- Upright wall of a tilting welding table. It holds one pivot and ties the worm drive to it.
- Datum: the pivot axis; x forward, z up.
- Pivot bearing carrier: 50 mm spigot, 95 mm flange, four M6 on a 78 mm circle at 45 degrees.
- Foot rail: 50 mm wide, top at z = -255.
- Drive bracket: 50 mm wide, on a rear line 164 mm from the axis that leans 22 degrees, its foot further back; it covers 100 to 260 mm down that line.
- Worm bearing block inside, centred at (7, -202): two M8 screws 50 mm apart and two 6 mm dowels 24 mm apart, along the same lean.
- Three M10 tie screws: (42, -221), (-168, -192), (-256, -221).
- Loads: 5 kN at the pivot, 4 kN of worm thrust at the bracket.
- 60 a year; spatter and damp.

Pivot, worm block and drive bracket all sit on this one piece, so the 4 kN worm thrust closes mainly within it instead of passing through the foot. In 10 mm S235 plate the pivot bore sees 5000 / (50 x 9) = 11 MPa under the carrier's 9 mm long spigot.

The outline is laser-cut. Its rear edge leans 22 degrees to meet the bracket squarely, and its front corner is a 60 mm radius about the pivot, 12.5 mm outside the carrier's flange. The foot is about 340 mm long for the weld to the rail.

Welding pulls the plate, so the 50 mm bore and the dowel holes are finished afterwards; they set the worm's distance from the pivot. The dowel holes are blind, 6.5 mm deep from the inside, and slightly under 6 mm so that the pins press in. The M6 holes are tapped; the M8 and M10 screws pass through clearance holes.

CAD program (CadQuery, mm):

```python
"""Near side plate, drawn lying flat: x forward and y up from the pivot axis (y is the brief's z); z = 0 is the inside face, and z runs outward."""

import math
import cadquery as cq

AXIS_H = 305  # tilt axis above the floor
SLOPE = 22  # lean of the rear edge and of the worm
RAIL = 50
SIDE_T, SIDE_R, SIDE_BACK = 10, 60, 164  # SIDE_BACK: rear edge from the tilt axis
TIES = [(42, -221), (-168, -192), (-256, -221)]  # forward and up from the tilt axis
PIN_D = 6
PIN_IN = 6
BLOCK_PINS = 24
PIVOT_SPIGOT = 50
PIVOT_PCD = 78
PIN_FIT = 0.02
CLEAR = {5: 5.5, 6: 6.6, 8: 9, 10: 11}  # ISO 273 clearance holes
WORM_DROP = 185  # centre distance
BLOCK_AT, BLOCK_SCREWS = 82, 50  # along the worm from the mesh; between the two screws


def polar(r, degrees):
    return r * math.cos(math.radians(degrees)), r * math.sin(math.radians(degrees))


def ring_of(pcd, count, start=0):
    return [polar(pcd / 2, start + 360 * k / count) for k in range(count)]


def sloped(along, down):
    """A place on the side plate, given along the worm and down the slope from the tilt axis."""
    (ax, az), (dx, dz) = polar(along, -SLOPE), polar(down, -90 - SLOPE)
    return ax + dx, az + dz


BLOCK_HOLES = [sloped(BLOCK_AT, WORM_DROP + side * BLOCK_SCREWS / 2) for side in (-1, 1)]
PIVOT_HOLES = ring_of(PIVOT_PCD, 4, 45)
NEAR_PINS = [sloped(BLOCK_AT, WORM_DROP + side * BLOCK_PINS / 2) for side in (-1, 1)]
PIN_TIGHT = PIN_D - PIN_FIT
PIN_DEPTH = PIN_IN + 0.5


def side_rear(z):
    """Where the sloped rear edge lies at that height."""
    return (z * math.sin(math.radians(SLOPE)) - SIDE_BACK) / math.cos(math.radians(SLOPE)), z


foot = RAIL - AXIS_H
plate = (
    cq.Workplane("XY")
    .moveTo(0, SIDE_R)
    .lineTo(*side_rear(SIDE_R))
    .lineTo(*side_rear(foot))
    .lineTo(SIDE_R, foot)
    .lineTo(SIDE_R, 0)
    .threePointArc(polar(SIDE_R, 45), (0, SIDE_R))
    .close()
    .extrude(SIDE_T)
)
for d, places in [(PIVOT_SPIGOT, [(0, 0)]), (6, PIVOT_HOLES), (CLEAR[10], TIES), (CLEAR[8], BLOCK_HOLES)]:
    plate = plate.cut(cq.Workplane("XY").pushPoints(places).circle(d / 2).extrude(SIDE_T))
plate = plate.cut(cq.Workplane("XY").pushPoints(NEAR_PINS).circle(PIN_TIGHT / 2).extrude(PIN_DEPTH))

result = plate
```
